A fixed resin wedge parts the chamber of a vane drive into two air spaces. Design the seal that makes it tight against everything it faces.

Datum: chamber axis and mid-length. The wedge lies toward −y and is 29 mm long. It has a 2.5 mm wide groove along its inner side, with the floor at y = −7.3, and one along its outer side, with the floor at y = −15.7; both taper by 0.6° from the middle. From each end a 6.9 mm peg, at y = −11.5, goes into a 7 mm hole in the chamber's end wall.

The walls to seal are a 34 mm bore, end walls at ±16 mm with 2.5 mm corner radii, and a 12 mm hub that swings 180° in grease.

Air at up to 1.0 MPa (1.5 MPa at proof) acts from either side. Drag on the hub must be small, as the drive starts at 0.15 MPa. Make 1,500 a year.

Four walls have to be sealed without a gap at the corners, so the seal is one closed frame of nitrile, stretched over the wedge. It is compression moulded lying flat, with a loose pin through each eye.

Its long sides are 1.7 mm wide in the 2.5 mm grooves, so the rubber has room to spread. At each end the frame widens into an eye of 9.4 mm round the peg. The eye fills the 1.5 mm between wedge and end wall, and it keeps air from getting round the peg through its hole.

The outline is the chamber's own, corners included, made 0.3 mm larger all round. That squeeze seals the static walls. On the hub side the same squeeze would drag if the lip were flat, so its edges have 0.8 mm radii and it touches on a narrow crest.

The inner edges follow the 0.6° taper of the grooves. Without this, the squeeze would vary along the hub.

The part in CadQuery (millimetres):

```python
"""Stopper seal. A frame against hub, bore and both end walls, with an eye round each peg."""

import cadquery as cq

EDGE = 0.3
DRAFT, ROOT_R = 0.6, 0.5  # degrees of draft, and the radius in inside corners
CHAMBER_D = 34
CHAMBER_L = 32
CHAMBER_CORNER = 2.5
HUB_D = 12
SEAL_LIP_W = 1.7
STOPPER_SQUEEZE = 0.3
CREST_R = 0.8  # the lips that slide are round, so that they press on a narrow band and ride over the grease
PEG_HOLE_D = 7
PEG_PLAY = 0.1
PEG_END = 18.6
PEG_FOOT_D = 8
PEG_D, PEG_R = PEG_HOLE_D - PEG_PLAY, (CHAMBER_D + HUB_D) / 4
STOPPER_L = 29
GROOVE_DEPTH = 1.3
EYE_D = 9.4


def lip_outline():
    """The chamber, larger by the squeeze: the outline of the stopper seal."""
    r, z, corner = CHAMBER_D / 2 + STOPPER_SQUEEZE, CHAMBER_L / 2 + STOPPER_SQUEEZE, CHAMBER_CORNER + STOPPER_SQUEEZE
    return cq.Workplane("XY").cylinder(2 * z, r).edges("%CIRCLE").fillet(corner)


def peg():
    foot, r = STOPPER_L / 2, PEG_D / 2
    return (
        cq.Workplane("XZ")
        .moveTo(0, foot - ROOT_R)
        .lineTo(PEG_FOOT_D / 2, foot - ROOT_R)
        .lineTo(PEG_FOOT_D / 2, foot)
        .lineTo(r + ROOT_R, foot)
        .tangentArcPoint((r, foot + ROOT_R), relative=False)
        .lineTo(r, PEG_END - EDGE)
        .lineTo(r - EDGE, PEG_END)
        .lineTo(0, PEG_END)
        .close()
        .revolve(360, (0, 0), (0, 1))
    )


width, length = (CHAMBER_D - HUB_D) / 2, 2 * CHAMBER_L
middle = cq.Workplane("XY", origin=(0, -PEG_R, 0))

lip = (
    cq.Workplane("XY")
    .box(SEAL_LIP_W, CHAMBER_D, length, centered=(True, False, True))
    .translate((0, STOPPER_SQUEEZE - HUB_D / 2 - CHAMBER_D, 0))
    .edges("|Z and >Y")
    .fillet(CREST_R)
)
eye = middle.cylinder(length, EYE_D / 2, combine=False)
sides = middle.rarray(EYE_D + SEAL_LIP_W, 1, 2, 1).box(EYE_D, width, STOPPER_L)
pegs = peg().translate((0, -PEG_R, 0)).mirror("XY", union=True)

# follows the draft of the stopper's grooves, so that the squeeze is even
window = (
    middle.rect(2 * EYE_D, width - 2 * GROOVE_DEPTH)
    .extrude(STOPPER_L / 2, taper=DRAFT)
    .mirror("XY", union=True)
)

result = lip.union(eye).cut(sides).cut(pegs).intersect(lip_outline()).cut(window)
```
